A floor robot's dust bin is reached through a hand-opened lid that lies on the deck, flush with a 2.4 mm thick front panel; 200,000 are needed a year. From the robot's centre (x right, y forward), the deck's rim has a radius of 167 mm, the panel has one of 162 mm and ends at y 47.5, stepping back to y 35.5 between x ±115 and ±131, and a scanner guard of 47 mm radius about (0, 47) slides back 2 mm. Two hinge arms, 12 mm wide, lie under the lid at x ±93 and turn 95 degrees about y 62, each with a slot 5.3 wide and 4.4 deep whose 1.6 mm thick floor has 2.4 mm holes at y 8 and 38 for 2.2 x 6.5 mm tapping screws, while a 6 mm magnet in a 9.6 mm well at (−35, −138), its face 3.4 mm below the lid, must hold it shut. For lifting it, the deck has a finger hollow under the lid's rear edge, 43 mm wide, 4.4 mm deep and from 156 to 166 mm radius.

The lid must look like one surface with the panel, clear the moving guard and stay shut. It is moulded in ABS in a polished tool, gated at the rear edge. A plain 2.4 mm plate is enough, because the deck carries it all round the bin's opening.

Its 162 mm radius continues the panel's and leaves 5 mm to the rim. The front edge follows the panel's step with a 1 mm seam. The cut-out round the guard has a radius of 49.3 mm, so 0.3 mm remains when the guard is fully back.

Four bosses, 4.8 mm across at their ends and 4.4 mm long, stand in the hinges' slots and take screws from below. Their 1.7 mm holes are 5.5 mm deep and stop 1.3 mm under the visible face. A ring 3 mm high locates a second magnet, 6 x 3 mm, which ends 0.4 mm above the deck's. The ring's bore is 6.15 mm, so the magnet is glued in, or the deck's would pull it out.

The model, in FreeCAD:

```python
"""Lid."""

from math import radians, tan

import FreeCAD as App
import Part
from FreeCAD import Vector

DRAFT = 0.6
SMALL_PILOT = 1.7
SMALL_BOSS = 4.8
DECK_Z = 76.6
TOP_Z = 79
PANEL_R = 162
SEAM_Y, SEAM_BACK, SEAM_X, SEAM_GAP = 47, 35, (115, 131), 1
TURRET_Y = 47
TURRET_OPENING = 49.3
HINGE_X = 93
HINGE_SCREWS = (38, 8)
FOOT_SEAT = 72.2
MAGNET, MAGNET_Z = (-35, -138), (DECK_Z - 3, DECK_Z - 6.4)  # undersides of the lid's magnet and the deck's


def twin(*points):
    """A face that is the same on both sides of x = 0, from the points of its right half."""
    points = [Vector(x, y, 0) for x, y in points]
    points += [Vector(-p.x, p.y, 0) for p in reversed(points)]
    return Part.Face(Part.makePolygon(points + points[:1]))


def bosses(body, places, z0, z1, d, pilot, depth):
    """Screw bosses that stand on z0 and are cored from their free end at z1."""
    down = Vector(0, 0, -1)
    up = Vector(0, 0, 1)
    height = z0 - z1
    posts = [Part.makeCone(d / 2 + lean(height), d / 2, height, Vector(x, y, z0), down) for x, y in places]
    r = (pilot + lean(depth)) / 2
    cores = [Part.makeCone(r, r - lean(depth), depth, Vector(x, y, z1), up) for x, y in places]
    return body.multiFuse(posts).removeSplitter().cut(cores)


def lean(height):
    return height * tan(radians(DRAFT))


LID_SCREWS = [(s * HINGE_X, y) for s in (1, -1) for y in HINGE_SCREWS]


def top_plate():
    """The round top, behind the seam."""
    shift = -SEAM_GAP / 2
    half = twin((170, -170), (170, SEAM_BACK + shift), (SEAM_X[1] + shift / 3, SEAM_BACK + shift), (SEAM_X[0] + shift / 3, SEAM_Y + shift))
    half.translate(Vector(0, 0, DECK_Z - 1))
    half = half.extrude(Vector(0, 0, TOP_Z - DECK_Z + 2))
    corners = [e for e in half.Edges if e.BoundBox.ZLength > 1 and abs(e.CenterOfMass.x) < 140]
    half = half.makeFillet(12, corners)

    blank = Part.makeCylinder(PANEL_R, TOP_Z - DECK_Z, Vector(0, 0, DECK_Z))
    blank = blank.makeFillet(1, [e for e in blank.Edges if e.CenterOfMass.z > TOP_Z - 0.01])
    blank.rotate(Vector(0, 0, 0), Vector(0, 0, 1), 90)

    opening = Part.makeCylinder(TURRET_OPENING, TOP_Z - 0.7 - DECK_Z, Vector(0, TURRET_Y, DECK_Z))
    opening = opening.fuse(Part.makeCone(TURRET_OPENING, TURRET_OPENING + 0.7, 0.7, Vector(0, TURRET_Y, TOP_Z - 0.7)))
    return blank.cut(opening).common(half)


lid = top_plate()

# Bosses of the hinges, and the seat of the magnet that keeps it shut
lid = bosses(lid, LID_SCREWS, DECK_Z, FOOT_SEAT, SMALL_BOSS, SMALL_PILOT, 5.5)
foot = Vector(*MAGNET, MAGNET_Z[0])
seat = Part.makeCylinder(8.6 / 2, DECK_Z - MAGNET_Z[0], foot)
seat = seat.cut(Part.makeCylinder(6.15 / 2, DECK_Z - MAGNET_Z[0], foot))
lid = lid.fuse(seat).removeSplitter()

result = lid
Part.show(result)
```
